In a camera drone's tilt drive, a 2 mm wide pinion must turn with the gearmotor but slip when the camera is forced. A bought O-ring between the pinion and this part does the slipping. Design this part, which joins them to the motor's shaft.

Datum: the end of the part nearest the gearmotor. The shaft is 2 mm in diameter with a flat 0.5 mm from its centre, and runs 2.95 mm past the datum. The pinion's bore is 4.1 mm. In its outer face is a counterbore of 5.6 mm, 1.25 mm deep, for the O-ring of 4 mm bore and 1 mm cord. Pinion and ring go on from the datum end and must not escape outward. A wall of the nose stands 3.25 mm from the datum.

Torque at slip is about 15 mN m, and it must slip evenly in every direction. 200,000 a year.

The O-ring's bore and the pinion's fix the running diameter at 4.0 mm. The pinion turns on it with 0.1 mm of play, and the ring is squeezed by 20 % between hub and counterbore.

This seat is 2.05 mm long, 0.05 mm more than the pinion, so the pinion stays free. A flange of 6.4 mm, 0.9 mm thick, then covers the counterbore and holds ring and pinion in. The whole is 2.95 mm long, uses all of the shaft and stays 0.3 mm from the wall.

The bore has the shaft's flat and is 0.015 mm tight all round. It is pressed on, and the flat takes the torque. A 0.3 mm lead-in starts the shaft; a 0.2 mm chamfer outside lets ring and pinion slide on.

Acetal is smooth and springy enough for the press fit. The part is injection moulded wholly in one mould half, so no parting line crosses the O-ring's seat and disturbs the slip.

The part in CadQuery (millimetres):

```python
"""Clutch hub. The O-ring slips on it at about 15 mN m, which is 20 at the camera: knocks and stalls don't reach the gearbox."""

import math
import cadquery as cq

GEAR_W = 2
TILT_SHAFT_D, TILT_SHAFT_FLAT = 2, 0.5
CLUTCH_D = 4
CLUTCH_L, CLUTCH_FLANGE_D, CLUTCH_FLANGE_T = GEAR_W + 0.05, 6.4, 0.9
LEAD_IN = 0.3


def d_shaft(play):
    r, flat = TILT_SHAFT_D / 2 + play, TILT_SHAFT_FLAT + play
    y = math.sqrt(r**2 - flat**2)
    return cq.Workplane("XY").moveTo(flat, y).threePointArc((-r, 0), (flat, -y)).close()


hub = cq.Workplane("XY").circle(CLUTCH_D / 2).extrude(CLUTCH_L)
hub = hub.union(cq.Workplane("XY", origin=(0, 0, CLUTCH_L)).circle(CLUTCH_FLANGE_D / 2).extrude(CLUTCH_FLANGE_T))
hub = hub.faces("<Z").edges().chamfer(0.2)
hub = hub.cut(d_shaft(-0.015).extrude(CLUTCH_L + CLUTCH_FLANGE_T))
hub = hub.cut(d_shaft(LEAD_IN).extrude(LEAD_IN + 0.05, taper=45))

result = hub
```
